Switchgear for a welding machine sits in a steel cabinet 250 mm wide, 400 mm deep and 520 mm high, and this is the wall, 250 × 520 mm, that carries its ventilation. From the wall's middle, an 80 mm fan inside blows in through a filter 185 mm up, and air leaves through a second filter 190 mm down; both lie 20 mm toward the door. Each has four M4 screws on a 71.5 mm square and a filter mat 63 mm square. The door closes on one long edge: its foam strip, 8 mm wide, starts 14 mm in from the wall's outside. A panel 340 mm wide must still pass between this wall and its opposite. Two door hinges and the neighbouring walls are welded on. The shop air carries spatter and grinding dust. Make 200 a year.

The long edge at the door has to give the foam strip a seat without closing the opening. A 20 mm lip covers 6 mm of the strip's 8 mm. With the same lip opposite, 360 mm stay open for the 340 mm panel. The other long edge has the same lip, for the back wall, so the part is a plain channel with two bends.

It is 1.5 mm DC01, which folds and welds easily; the lips stiffen its full height.

Each air opening is a field of seven slots, 60 × 5 mm at 9 mm pitch. The field is 60 × 59 mm, so the 63 mm mat covers it, and the webs keep fingers out of the fan. Seven slots leave about 2,060 mm² open. Four 4.5 mm holes round each field take the screws.

Slots and holes are laser-cut before folding. The edges are brushed, and the wall is powder-coated once the cabinet is welded.

CAD program (CadQuery, mm):

```python
"""Cabinet rear."""

import cadquery as cq

DEBURR = 0.3
CLEAR = {4: 4.5, 5: 5.5, 6: 6.6, 8: 9, 10: 11, 12: 13.5, 16: 17.5}


def square(x, y=None):
    """The four corners of a centred hole pattern."""
    return [(a * x, b * (y or x)) for a, b in ((1, 1), (-1, 1), (-1, -1), (1, -1))]


SHEET = 1.5
CABINET = dict(w=250, high=520, lip=20)
FAN = dict(at=(-20, 185), screws=square(35.75))
LOUVRE = dict(length=60, w=5, pitch=9, count=7, low=(-20, -190))
UP = (True, True, False)


def channel(w, length, leg):
    """A sheet web with a flange turned up along each side."""
    inside = (
        cq.Workplane("XY", origin=(0, 0, SHEET))
        .box(w - 2 * SHEET, length, leg - SHEET, centered=UP)
        .edges("|Y and <Z")
        .fillet(SHEET)
    )
    return (
        cq.Workplane("XY")
        .box(w, length, leg, centered=UP)
        .edges("|Y and <Z")
        .fillet(2 * SHEET)
        .cut(inside)
    )


def rear_wall():
    wall = channel(CABINET["w"], CABINET["high"], CABINET["lip"])
    for at in (FAN["at"], LOUVRE["low"]):  # the fan blows in and the air leaves below, each through a filter
        openings = (
            cq.Workplane("XY", origin=(*at, 0))
            .rarray(1, LOUVRE["pitch"], 1, LOUVRE["count"])
            .slot2D(LOUVRE["length"], LOUVRE["w"])
            .pushPoints(FAN["screws"])
            .circle(CLEAR[4] / 2)
            .extrude(SHEET)
        )
        wall = wall.cut(openings)
    return wall


wall = rear_wall()

result = (
    wall.faces("<Y or >Y or >Z")
    .edges()
    .filter(lambda edge: abs(edge.Length() - SHEET) > 0.01)
    .chamfer(DEBURR)
)
```
